Design the large wheel of a dry, single-stage spur drive that turns a toy quadcopter's rotor at up to 5,500 rpm and 5.6 mN m. The brass pinion comes fitted to the motor: 9 teeth, module 0.4, 20 degrees, profile shift +0.4, 3.3 mm long, with its axis 13.0 mm from the wheel's. Measured up from the pinion's lower end, the wheel's shaft has a head whose top is at -1.2 mm and a knurled seat of 2.1 mm diameter above it, and a bearing flange faces down at 3.6 mm, against which the wheel carries the rotor's 0.55 N of lift with 0.15 mm of float. The housing leaves a radius of 13.5 mm between -2.3 and 3.9 mm; every gram costs flight time, and 400,000 wheels are needed a year.

Pinion and centre distance settle the teeth: 2 x 13/0.4 − 9 = 56, a ratio of 6.22. The pinion's shift of +0.4 gets -0.4 in the wheel, which keeps the centres at 13.0 mm. The tooth force is 5.6/11.2 = 0.5 N, light enough for moulded acetal, which slides on brass without grease.

The teeth are 2.4 mm wide and lie inside the pinion's length, with 0.4 mm to spare below and 0.5 mm above. Between rim and hub a 0.9 mm web with six 5.1 mm holes saves weight.

The hub is longer than the teeth, 4.65 mm. It stands on the shaft's head and ends 0.15 mm under the bearing flange, so it also serves as the thrust face. Its 2.04 mm bore is pressed onto the knurl. The mould is filled at the hub's lower end, away from both the teeth and the thrust face.

CAD program (build123d, mm):

```python
"""Main gear, about the z axis. The pinion's lower end, from which the brief measures, is at z = 26."""

import functools
import math
from build123d import *

WALL = 0.9
TOWER_FOOT = 30.1
MODULE = 0.4
GEAR_TEETH = 56
SHIFT = 0.4
BACKLASH = 0.1
GEAR_Z = 26.4
GEAR_FACE = 2.4
BUSH_FLANGE_T = 0.5
END_FLOAT = 0.3
GRIP = 0.06
SEAT_D = 2.1
SHAFT_FOOT = 24.8
GEAR_HUB_TOP = TOWER_FOOT - BUSH_FLANGE_T - END_FLOAT / 2


def tan(degrees):
    return math.tan(math.radians(degrees))


def polar(radius, degrees):
    return radius * math.cos(math.radians(degrees)), radius * math.sin(math.radians(degrees))


def turned(*profile, arc=360):
    """The profile (r, z) revolved about z."""
    with BuildPart() as solid:
        with BuildSketch(Plane.XZ.rotated((0, 0, -arc / 2 if arc < 360 else 0))):
            with BuildLine():
                Polyline(*profile, close=True)
            make_face()
        revolve(axis=Axis.Z, revolution_arc=arc)
    return solid.part


def post(r, z0, z1, draft=0.6):
    """A round post or core pin from its root at z0 to its tip of radius r at z1."""
    return turned((0, z0), (r + abs(z1 - z0) * tan(draft), z0), (r, z1), (0, z1))


def toothed(teeth, shift, tip_r, z, phase=0):
    """The face of a spur gear with involute teeth of 20 degrees."""
    pitch_r = MODULE * teeth / 2
    base_r, root_r = pitch_r * math.cos(math.radians(20)), pitch_r - MODULE * (1.25 - shift)
    involute = lambda r: math.tan(a := math.acos(min(base_r / r, 1))) - a
    thick = MODULE * (math.pi / 2 + 2 * shift * tan(20)) - BACKLASH / 2
    half = lambda r: math.degrees(thick / (2 * pitch_r) + involute(pitch_r) - involute(r))
    start_r, edges = max(base_r, root_r), []
    at = lambda r, angle: Vector(*polar(r, angle), z)
    for k in range(teeth):
        middle = (k + phase) * 360 / teeth
        for side in (-1, 1):
            edges.append(Edge.make_three_point_arc(*(at(r, middle + side * half(r)) for r in (start_r, (start_r + tip_r) / 2, tip_r))))
            if start_r > root_r:
                edges.append(Edge.make_line(*(at(r, middle + side * half(r)) for r in (root_r, start_r))))
        edges.append(Edge.make_line(at(tip_r, middle - half(tip_r)), at(tip_r, middle + half(tip_r))))
        edges.append(Edge.make_line(at(root_r, middle + half(root_r)), at(root_r, middle + 360 / teeth - half(root_r))))
    return Face(Wire(edges))


@functools.cache
def make_main_gear():
    bore, web = (SEAT_D - GRIP) / 2, GEAR_Z + (GEAR_FACE - WALL) / 2
    with BuildPart() as gear:
        extrude(toothed(GEAR_TEETH, -SHIFT, MODULE * (GEAR_TEETH / 2 + 1 - SHIFT), GEAR_Z, 0.5), amount=GEAR_FACE, dir=(0, 0, 1))
        add(post(9.7, GEAR_Z - 1, web, 2), mode=Mode.SUBTRACT)
        add(post(9.7, GEAR_Z + GEAR_FACE + 1, web + WALL, 2), mode=Mode.SUBTRACT)
        add(turned((0, SHAFT_FOOT), (2.15, SHAFT_FOOT), (2.2, web + WALL / 2), (2.15, GEAR_HUB_TOP), (0, GEAR_HUB_TOP)))
        fillet([edge for z in (web, web + WALL) for edge in gear.edges().filter_by_position(Axis.Z, z - 0.01, z + 0.01).filter_by(GeomType.CIRCLE)], 0.35)
        add(turned((0, SHAFT_FOOT), (bore + 0.3, SHAFT_FOOT), (bore, SHAFT_FOOT + 0.3), (bore, GEAR_HUB_TOP - 0.3), (bore + 0.3, GEAR_HUB_TOP), (0, GEAR_HUB_TOP)), mode=Mode.SUBTRACT)
        with Locations((0, 0, web)), PolarLocations(6.3, 6):
            Cylinder(2.55, 3, mode=Mode.SUBTRACT)
    return gear.part


result = make_main_gear()
```
